- The turning sleeve of a sprung arm hinge; it carries the arm. Datum: its open mouth, z inward along the axis.
- Turns in a plastic bore of 9.5 mm, z 0 to 6.5, with as little play as possible.
- The arm's root surrounds it from z 6.65, with a bore of 9.5 mm. The root offers a 4.64 mm slot across the axis at z 13.8 to 16.3, and a channel 3.9 wide on one side, square to the slot, that ends at z 13.5 and 7.7 from the axis. An M1.6 x 4 screw comes in along that channel at z 11.5, its head seated 8.8 from the axis, and must pull the arm tight.
- Inside: a sliding cam, 7.6 across and 1.8 thick, with two keys 2 wide and 9.1 across, in line with the root's slot, moving between the mouth and z 3.7; behind it a spring of 7.5 outside that bears at z 13.1 with 80 N.
- A 2.5 mm pin runs through, with a clip at z 16.3.
- Torque 0.21 N m. 300,000 a year.

Without the side screw this would be a turned part. The screw needs thread outside the spring's bore, so a square boss of 3.8 mm stands out to 7.7 mm from the axis. Turning that from bar would waste most of the steel, and at 300,000 a year metal injection moulding forms boss, keyways and flats together.

The thread is tapped afterwards. The screw engages 2.9 mm and ends 0.9 mm short of the bore, clear of the spring.

The outside is ground to 9.45 mm from the mouth to z 9, for 0.05 mm of play in the plastic bore. The boss begins at z 9.6 and bars the wheel from the rest, which stays as sintered and need only enter the root's 9.5 mm. The barrel's own bore is 7.8. That leaves walls of 0.8 mm. Each cam key presses on its keyway with 0.21 N m / 8.5 mm = 25 N, about 21 MPa, which 420 stainless takes easily.

The keyways run 4.2 mm deep, past the cam's highest point. The far end closes to a floor for the spring, and its two flats, 4.6 mm apart, key into the arm's slot.

CAD program (FreeCAD, mm):

```python
"""Rear barrel. The arm's root is screwed tight onto its boss."""

import FreeCAD as App
import Part
from FreeCAD import Vector

SEAT_DEPTH = 6.5
ROOT_SCREW = 5
BARREL_BORE = 7.8
BARREL_L = 16.3
TANG = 4.6
TANG_L = 2.5
SPRING_SEAT = 13.1
HINGE_PIN_D = 2.5
KEYWAY_L = 4.2
REAR_BORE = 9.5
REAR_PLAY = 0.05
BARREL_BOSS = (3.8, 7.7)


def block(x0, x1, y0, y1, z0, z1):
    return Part.makeBox(x1 - x0, y1 - y0, z1 - z0, Vector(x0, y0, z0))


def spun(profile):
    """A profile (r, z) turned about z."""
    points = [Vector(0, r, z) for r, z in profile]
    face = Part.Face(Part.makePolygon(points + points[:1]))
    return face.revolve(Vector(0, 0, 0), Vector(0, 0, 1), 360)


def hinge_barrel(outside):
    barrel = spun([(BARREL_BORE / 2, 0), (outside / 2, 0), (outside / 2, BARREL_L - 0.3), (outside / 2 - 0.3, BARREL_L), (HINGE_PIN_D / 2 + 0.05, BARREL_L),
                   (HINGE_PIN_D / 2 + 0.05, SPRING_SEAT), (BARREL_BORE / 2 - 0.05, SPRING_SEAT)])
    barrel = barrel.cut(block(-6, 6, TANG / 2, 6, BARREL_L - TANG_L, BARREL_L + 1))
    barrel = barrel.cut(block(-6, 6, -6, -TANG / 2, BARREL_L - TANG_L, BARREL_L + 1))
    barrel = barrel.cut(block(-6, 6, -1.03, 1.03, -1, KEYWAY_L))  # keyways for the sliding cam
    return barrel.removeSplitter()


BARREL_SCREW = App.Placement(Vector(0, 0, SEAT_DEPTH + ROOT_SCREW), App.Rotation(Vector(1, 0, 0), 90))  # z out along the root's screw


def rear_barrel_blank():
    wide, reach = BARREL_BOSS
    barrel = hinge_barrel(REAR_BORE - REAR_PLAY)
    boss = block(-wide / 2, wide / 2, -wide / 2, wide / 2, BARREL_BORE / 2 + 0.1, reach)
    return barrel.fuse(boss.transformed(BARREL_SCREW.toMatrix())).removeSplitter()


screw_hole = Part.makeCylinder(1.6 / 2, BARREL_BOSS[1] + 1).transformed(BARREL_SCREW.toMatrix())
barrel = rear_barrel_blank().cut(screw_hole)

result = barrel.removeSplitter()
Part.show(result)
```
